- Closes a quadcopter's frame from above and carries its 1.15 kg battery, held by a 22 mm strap.
- Datum: rotor centre, x right, y forward; arms on the diagonals, points on them as (along, across).
- M3 screws into each arm clamp: (62.7, ±7), (92.2, 0). Into spacers: (44.8, 0), (55.7, 0) on each arm; x, y (±18, 83.5), (±18.4, -102.4), (±9.25, -119.5).
- Camera-plate tabs, 7 x 2 mm, at (±10.5, 67). A lens 13.4 mm across swings up through the plate's level ahead of y 83.
- A battery plug, 21 x 10.2 mm, soldered to two 5.4 mm leads, must pass through near y -100.
- A tail holder's lips cover the rear edge back from y -122.8; its wall stands at y -124.8, its groove is 1.4 mm high.
- At each motor, 260 mm out: 39 N up; in a crash, 220 N sideways in the plate's plane.
- 3,000 a year, outdoors.

The sheet is thin to save mass, and the crash load checks it. The outer screw of an ear takes at most 220 x 197 / 29.5 = 1.5 kN, which is 410 MPa on a 3 mm screw in 1.2 mm of 7075-T6, against about 690 MPa at yield. The ear, 22.5 mm wide, sees about 260 MPa where it leaves the body.

Drilling and routing from sheet suits the many openings. The plug's window is 12.5 mm long and widens from 21.2 mm in front to 23 mm at the rear, so the plate lifts off over the soldered plug. Strap slots of 4.5 x 24 mm stand 66 mm apart. A notch at least 23 mm wide clears the lens.

The rear edge ends at y -124.5, under the holder's lips. At 1.2 mm it leaves 0.2 mm in their groove, enough to hook the plate in at a slight tilt. Four central vents lighten it and leave webs from arm to arm.

CAD program (build123d, mm):

```python
"""Top plate."""

import math
from build123d import *

ARMS = {"front right": 45, "front left": 135, "rear left": 225, "rear right": 315}
TOP_T = 1.2
M3_CLEAR = 3.2
WAIST, SHOULDER_Y = 45, 60.5
EAR_END, EAR_HALF, EAR_ROOT_HALF, EAR_STEP = 98.5, 11.25, 13.5, 70
NOSE_Y, NOSE_HALF, NOSE_ROOT_HALF = 88.5, 23, 24
NOTCH_Y, NOTCH_HALF, NOTCH_MOUTH_HALF = 81, 11.5, 13.5
TAIL_Y, TAIL_HALF, TAIL_TAPER_Y, TAIL_END_HALF = -124.5, 22.7, -101, 16
CORNER_R, WINDOW_R = 2, 1.5
ROOT_POSTS, ROOT_PAIR, ROOT_OUTER = (44.8, 55.7), [(62.7, 7), (62.7, -7)], (92.2, 0)  # the five screws of an ear, along and across the arm
NOSE_POST, WAIST_POST, TAIL_POST = (18, 83.5), (18.4, -102.4), (9.25, -119.5)
NOSE_SLOT_W, NOSE_WINDOW, NOSE_WINDOW_Y = 6, (19, 9), 56
VENT_APEX, VENT_EAVES, VENT_BASE, VENT_HALF = 6.5, 15.5, 23.5, 9
STRAP_SLOT_X, STRAP_SLOT = 33, (4.5, 24)
TAIL_SLOT, TAIL_SLOT_AT = (8.5, 24), (11.7, -72)
LEAD_WINDOW_Y, LEAD_WINDOW_L, LEAD_WINDOW_HALVES = -100.5, 12.5, (10.6, 11.5)  # its rear is a little wider, so that the soldered XT90 passes
SPARE_HOLE, SPARE_HOLE_D, TIE_HOLE, TIE_HOLE_D = (12, 48), 3.5, (14.8, 56), 2
TAB_Y, TAB_L, TAB_SLOT_W = 67, 7, 2.1
CAMERA_W = 19
CHEEK_T = 2
CHEEK_X = (CAMERA_W + CHEEK_T) / 2


def on_arm(along, across, angle=45):
    """A point given along and across an arm, in plan."""
    c, s = math.cos(math.radians(angle)), math.sin(math.radians(angle))
    return (along * c - across * s, along * s + across * c)


def both_sides(*points):
    return [(side * x, y) for x, y in points for side in (1, -1)]


def on_arms(*points):
    return [on_arm(*p, a) for a in ARMS.values() for p in points]


BODY_POSTS = on_arms(*[(r, 0) for r in ROOT_POSTS]) + both_sides(NOSE_POST, WAIST_POST)
TAIL_POSTS = both_sides(TAIL_POST)


def plate_blank():
    """Outline, camera notch, tab slots and the M3 holes, but for the outer one of each ear."""
    ear = [(WAIST, WAIST - EAR_ROOT_HALF * math.sqrt(2)), on_arm(EAR_STEP, -EAR_ROOT_HALF), on_arm(EAR_STEP + 3, -EAR_HALF),
           on_arm(EAR_END, -EAR_HALF), on_arm(EAR_END, EAR_HALF), (SHOULDER_Y - EAR_HALF * math.sqrt(2), SHOULDER_Y)]
    nose = [(NOSE_ROOT_HALF, SHOULDER_Y), (NOSE_HALF, NOSE_Y), (NOTCH_MOUTH_HALF, NOSE_Y), (NOTCH_HALF, NOTCH_Y)]
    tail = [(TAIL_END_HALF, TAIL_Y), (TAIL_HALF, TAIL_TAPER_Y), (TAIL_HALF, -SHOULDER_Y)]
    right = tail + [(x, -y) for x, y in reversed(ear)] + ear + nose
    with BuildSketch() as blank:
        Polygon(*right, *[(-x, y) for x, y in reversed(right)], align=None)
        fillet(blank.vertices(), CORNER_R)
        with Locations(*both_sides((CHEEK_X, TAB_Y))):
            SlotCenterToCenter(TAB_L - 0.6, TAB_SLOT_W, rotation=90, mode=Mode.SUBTRACT)
        with Locations(*on_arms(*ROOT_PAIR), *BODY_POSTS, *TAIL_POSTS):
            Circle(M3_CLEAR / 2, mode=Mode.SUBTRACT)
    return blank.sketch


def rounded_polygon(points, radius):
    with BuildSketch() as shape:
        Polygon(*points, align=None)
        fillet(shape.vertices(), radius)
    return shape.sketch


def plate_vent():
    """One of the four windows at the rotor centre; the webs between them run from arm to arm."""
    return rounded_polygon([(VENT_APEX, 0), (VENT_EAVES, -VENT_HALF), (VENT_BASE, -VENT_HALF), (VENT_BASE, VENT_HALF), (VENT_EAVES, VENT_HALF)], WINDOW_R)


front, rear = LEAD_WINDOW_HALVES
y0, y1 = LEAD_WINDOW_Y - LEAD_WINDOW_L / 2, LEAD_WINDOW_Y + LEAD_WINDOW_L / 2
lead_window = rounded_polygon([(-rear, y0), (rear, y0), (front, y1), (-front, y1)], WINDOW_R)
blank, vent = plate_blank(), plate_vent()
with BuildPart() as plate:
    with BuildSketch():
        add(blank)
        with Locations((0, NOSE_WINDOW_Y)):
            RectangleRounded(*NOSE_WINDOW, WINDOW_R, mode=Mode.SUBTRACT)
            Rectangle(NOSE_SLOT_W, NOSE_Y - NOSE_WINDOW_Y, align=(Align.CENTER, Align.MIN), mode=Mode.SUBTRACT)
        with PolarLocations(0, 4):
            add(vent, mode=Mode.SUBTRACT)
        add(lead_window, mode=Mode.SUBTRACT)
        with Locations(*both_sides((STRAP_SLOT_X, 0))):
            RectangleRounded(*STRAP_SLOT, WINDOW_R, mode=Mode.SUBTRACT)
        with Locations(*both_sides(TAIL_SLOT_AT)):
            RectangleRounded(*TAIL_SLOT, WINDOW_R, mode=Mode.SUBTRACT)
        with GridLocations(2 * SPARE_HOLE[0], 2 * SPARE_HOLE[1], 2, 2):
            Circle(SPARE_HOLE_D / 2, mode=Mode.SUBTRACT)
        with Locations(*both_sides(TIE_HOLE)):
            Circle(TIE_HOLE_D / 2, mode=Mode.SUBTRACT)
        with Locations(*on_arms(ROOT_OUTER)):
            Circle(M3_CLEAR / 2, mode=Mode.SUBTRACT)
    extrude(amount=TOP_T)

result = plate.part
```
